This is the rear wall of a bench machine's base, 680 mm long between two side plates; 300 are needed a year. Measured from mid-length, inward from the rear face and up from the bench, each side plate takes M4 screws at 7 in and 27 and 126 up, and at 64 in and 27 up; feet with M8 × 10 studs meet it at ±283, 49 in and 20 up; the floor plate, top face 29 up and edge 71 in, hangs on M4 screws at 0 and ±310, 78 in; and the deck, 133 up, ends 15 in. A mains inlet (27.5 × 32 opening, screws 40 apart) sits at −285, 76 up, a 60 mm fan (screws 50 square) at 0, 76 up, and an earth lead at −220, 49 in, while a rocking machine can put 360 N on one foot.

Everything along this wall repeats over its length, so I extrude it in 6063-T6 and saw it to 680 mm. The upright is 3 mm thick. At its foot the section turns inward into a flange, 7.5 mm thick where the foot studs and the earth screw are threaded.

Beyond that, a 6 mm ledge reaches over the floor plate's edge. The plate's screws pull it up against the ledge, so it can be taken off from below.

Two round bosses and the 12 mm wide root of the ledge give the six M4 end screws enough metal, without brackets. A lip at the top closes the base up to the deck with a 0.3 mm seam.

The inlet's opening and the fan's grille are milled afterwards. The grille is seven slots, 4 mm high with 3 mm bars between them, in place of a separate guard; they are 54, 52, 46 and 32 mm long from the middle outward. Their height keeps a fingertip from the blades, which turn right behind the 3 mm wall: ISO 13857 asks for 10 mm behind a 6 mm slot, 7 mm more than the wall gives, but for only 2 mm behind a 4 mm one. The fingertip test is still to be done on it.

The model, in FreeCAD:

```python
"""Rear profile. x = 0 is mid-length, with minus to the left as seen from the machine's front; the rear face is y = 560, and inward is -y; z = 0 is the bench."""

import math

import FreeCAD as App
import Part
from FreeCAD import Vector

PITCH = {3: 0.5, 4: 0.7, 5: 0.8, 6: 1.0, 8: 1.25}
CLEAR = {3: 3.4, 4: 4.5, 5: 5.5, 6: 6.6}
GAP = 0.3  # seam between covers
BASE_HALF, BASE_DEPTH, FOOT_H, DECK = 345, 560, 20, 133
SIDE_T = 5
WALL = 3
FLOOR_T = 3
INNER = BASE_HALF - SIDE_T
DECK_Y = (27, 545)
FLOOR_UNDER, PAD_Z, LEDGE_TOP, PORT_BOSS = 26, 27.5, 35, 5  # PAD_Z is the top of the flange where the feet are threaded
FLOOR_Y, FLOOR_Z = (71, 489), FLOOR_UNDER + FLOOR_T  # the floor plate hangs under two ledges, and comes out between the feet with all its electrics
REAR_PORTS = [(553, 126), (553, 27), (496, 27)]
FOOT_X = 283
FOOT_Y = (49, 511)
FLOOR_SCREWS = [(x, y) for x in (-310, 0, 310) for y in (78, 482)]
INLET, INLET_CUT, INLET_SCREWS = (-285, 76), (27.5, 32), 40  # IEC C14
FAN = (0, 76)
FAN_SCREWS = 50
BOND_X = (60, -220)
X, Y, Z = Vector(1, 0, 0), Vector(0, 1, 0), Vector(0, 0, 1)


def grid(dx, dy, x=0, y=0):
    """The four corners of a screw pattern."""
    return [(x + a * dx / 2, y + b * dy / 2) for a in (-1, 1) for b in (-1, 1)]


def level(points, z):
    return [(x, y, z) for x, y in points]


def facing(points, y):
    return [(x, y, z) for x, z in points]


def beside(points, x):
    return [(x, y, z) for y, z in points]


def both(half):
    return -half, half


def drill(points, way, d, depth):
    return [Part.makeCylinder(d / 2, depth, Vector(*p), way) for p in points]


def tap(points, way, m, depth):
    """A blind thread, and the tap drill's hole three pitches deeper."""
    return drill(points, way, m - PITCH[m], depth + 3 * PITCH[m]) + drill(points, way, m, depth)


def outline(corners):
    """A polygon's face in XY; a third number is that corner's radius."""
    points = [Vector(c[0], c[1], 0) for c in corners]
    stops = []
    for i, c in enumerate(corners):
        p = points[i]
        if len(c) == 2:
            stops.append([p])
            continue
        r = c[2]
        a = (points[i - 1] - p).normalize()
        b = (points[(i + 1) % len(points)] - p).normalize()
        half = a.getAngle(b) / 2
        reach = r / math.tan(half)
        middle = p + (a + b).normalize() * (r / math.sin(half) - r)
        stops.append([p + a * reach, middle, p + b * reach])
    edges = []
    for here, following in zip(stops, stops[1:] + stops[:1]):
        if len(here) == 3:
            edges.append(Part.Arc(*here).toShape())
        edges.append(Part.LineSegment(here[-1], following[0]).toShape())
    return Part.Face(Part.Wire(edges))


def slot(length, width, x, y):
    """A slot's face in XY, lengthwise along x."""
    r = width / 2
    left, right = x - length / 2 + r, x + length / 2 - r
    a, b = Vector(left, y - r, 0), Vector(right, y - r, 0)
    c, d = Vector(right, y + r, 0), Vector(left, y + r, 0)
    return Part.Face(Part.Wire([
        Part.LineSegment(a, b).toShape(),
        Part.Arc(b, Vector(right + r, y, 0), c).toShape(),
        Part.LineSegment(c, d).toShape(),
        Part.Arc(d, Vector(left - r, y, 0), a).toShape(),
    ]))


def front_plane(y):
    """A sketch plane in x and z; an extrusion from it grows toward -y, here into the wall."""
    return App.Placement(Vector(0, y, 0), App.Rotation(X, 90))


def floor_ledge(edge, inward):
    """From a profile's underside, round the floor plate's edge, to the pad for its feet."""
    wall, tip, back = (edge + inward * y for y in (-1, 15, -13))
    return [(wall, FOOT_H, 1), (wall, FLOOR_Z), (tip, FLOOR_Z), (tip, LEDGE_TOP, 1), (back, LEDGE_TOP, 3), (back, PAD_Z, 1)]


def frame_holes(ports, foot_y, floor_screws, bond_x):
    holes = []
    for s in (-1, 1):
        holes += tap(beside(ports, s * INNER), Vector(-s, 0, 0), 4, 13)
    holes += drill([(x, foot_y, FOOT_H) for x in both(FOOT_X)], Z, 8, PAD_Z - FOOT_H)
    holes += drill(level(floor_screws, FLOOR_Z), Z, 4, LEDGE_TOP - FLOOR_Z)
    holes += drill([(bond_x, foot_y, FOOT_H)], Z, 4, PAD_Z - FOOT_H)  # for its earth lead
    return holes


def rear_body():
    """The section, drawn with y and z as its axes, extruded and then turned to run along x."""
    back = BASE_DEPTH
    section = outline([(back, FOOT_H, 1.5), (back, DECK, 3), (DECK_Y[1] + GAP, DECK), (DECK_Y[1] + GAP, DECK - 3.5), (back - WALL, DECK - 3.5), (back - WALL, FOOT_H + 4), (back - 32, FOOT_H + 4, 2),
                       (back - 38, PAD_Z, 2), *floor_ledge(FLOOR_Y[1], -1)[::-1]])
    section.translate(Vector(0, 0, -INNER))
    body = section.extrude(Vector(0, 0, 2 * INNER))
    bosses = [Part.makeCylinder(PORT_BOSS + 0.5, 2 * INNER, Vector(y, z, -INNER)) for y, z in REAR_PORTS[:2]]
    body = body.fuse(bosses).removeSplitter()
    turn = App.Placement(Vector(0, 0, 0), App.Rotation(Vector(1, 1, 1), 120))
    return body.transformed(turn.toMatrix())


def make_rear_profile():
    profile = rear_body()
    w, h = INLET_CUT
    windows = [outline([(INLET[0] + a * w / 2, INLET[1] + b * h / 2, 1.8) for a, b in ((-1, -1), (1, -1), (1, 1), (-1, 1))])]
    for row, length in ((-21, 32), (-14, 46), (-7, 52), (0, 54), (7, 52), (14, 46), (21, 32)):  # the fan's grille, too narrow for a fingertip to reach the blades
        windows.append(slot(length, 4, FAN[0], FAN[1] + row))
    place = front_plane(BASE_DEPTH).toMatrix()
    cuts = [face.extrude(Vector(0, 0, WALL)).transformed(place) for face in windows]
    cuts += drill([(INLET[0] + x, BASE_DEPTH, INLET[1]) for x in both(INLET_SCREWS / 2)], -Y, 3, WALL)
    cuts += drill(facing(grid(FAN_SCREWS, FAN_SCREWS, *FAN), BASE_DEPTH), -Y, CLEAR[4], WALL)
    cuts += frame_holes(REAR_PORTS, FOOT_Y[1], FLOOR_SCREWS[1::2], BOND_X[1])
    return profile.cut(cuts).removeSplitter()


result = make_rear_profile()
Part.show(result)
```
